Needed: 100,000 compound gears a year for the middle of a small wheel drive, turning freely on a fixed 2 mm steel pin between two housing bosses 8.2 mm apart. Measured up from the lower boss, a 12-tooth PA6 pinion of module 0.6, shifted +0.25, drives it at 12.6 mm centres and reaches 3.0 mm; it drives a 28-tooth PA6 gear of module 0.8, shifted −0.25, at 16 mm centres, which spans 3.2 to 8.0 mm. The stage takes in 12:30 and gives out 12:28. When a hand forces the wheel, the output side loads it with 0.137 N m, in grease and at room temperature.

Both partners are nylon, so acetal is the natural mate; it also slides well on the steel pin. Gear and pinion are one moulding, which carries the torque without a joint.

The input gear has 30 teeth of module 0.6 and is 2.5 mm wide. The output pinion has 12 teeth of module 0.8, because it bears the higher force: 0.137 / 0.0048 = 29 N. Over 4.8 mm of contact that is about 29 / (4.8 x 0.8 x 0.25) = 30 MPa at the root, roughly half of acetal's yield.

Twelve teeth would be badly undercut, so the pinion is shifted by +0.25, and the 30 teeth by −0.25 to suit their driver. The bore is 2.15 mm for a free fit, and 0.2 mm of play is left at each end. Both sets of teeth can lie in one half of the mould and so run true to each other.

CAD program (CadQuery, mm):

```python
"""Middle gear. The lower boss ends at z = 2, so heights here are 2 mm more than those measured from it."""

from math import acos, cos, pi, radians, sin, tan
import cadquery as cq

FINE, COARSE = 0.6, 0.8  # modules
PINION_TEETH = 12
MIDDLE_TEETH = 30
SHIFT = 0.25
BACKLASH = 0.06
MIDDLE_Z = 2.2
MIDDLE_W = 2.5
OUTPUT_Z = 5.2
OUTPUT_W = 4.8
PIN_D = 2
PIN_PLAY = 0.15


def gear_outline(z, module, teeth, shift=0):
    """Involute teeth of 20 degrees, the first on +x."""
    pitch, pressure = module * teeth / 2, radians(20)
    base, root, tip = pitch * cos(pressure), pitch - (1.25 - shift) * module, pitch + (0.95 + shift) * module
    half = (module * (pi / 2 + 2 * shift * tan(pressure)) - BACKLASH) / (2 * pitch) + tan(pressure) - pressure

    def flank(r, tooth, side):
        roll = acos(min(base / r, 1))
        angle = 2 * pi * tooth / teeth + side * (half - tan(roll) + roll)
        return r * cos(angle), r * sin(angle)

    middle = (base + tip) / 2
    outline = cq.Workplane("XY", origin=(0, 0, z)).moveTo(*flank(root, 0, -1))
    for k in range(teeth):
        if k > 0:
            outline = outline.lineTo(*flank(root, k, -1))
        outline = (
            outline.lineTo(*flank(base, k, -1))
            .threePointArc(flank(middle, k, -1), flank(tip, k, -1))
            .lineTo(*flank(tip, k, 1))
            .threePointArc(flank(middle, k, 1), flank(base, k, 1))
            .lineTo(*flank(root, k, 1))
        )
    return outline.close()


wheel = gear_outline(MIDDLE_Z, FINE, MIDDLE_TEETH, -SHIFT).extrude(MIDDLE_W)
pinion = gear_outline(MIDDLE_Z + MIDDLE_W, COARSE, PINION_TEETH, SHIFT).extrude(OUTPUT_Z + OUTPUT_W - MIDDLE_Z - MIDDLE_W)

result = (
    wheel.union(pinion)
    .faces(">Z")
    .workplane(origin=(0, 0, 0))
    .hole(PIN_D + PIN_PLAY)
)
```
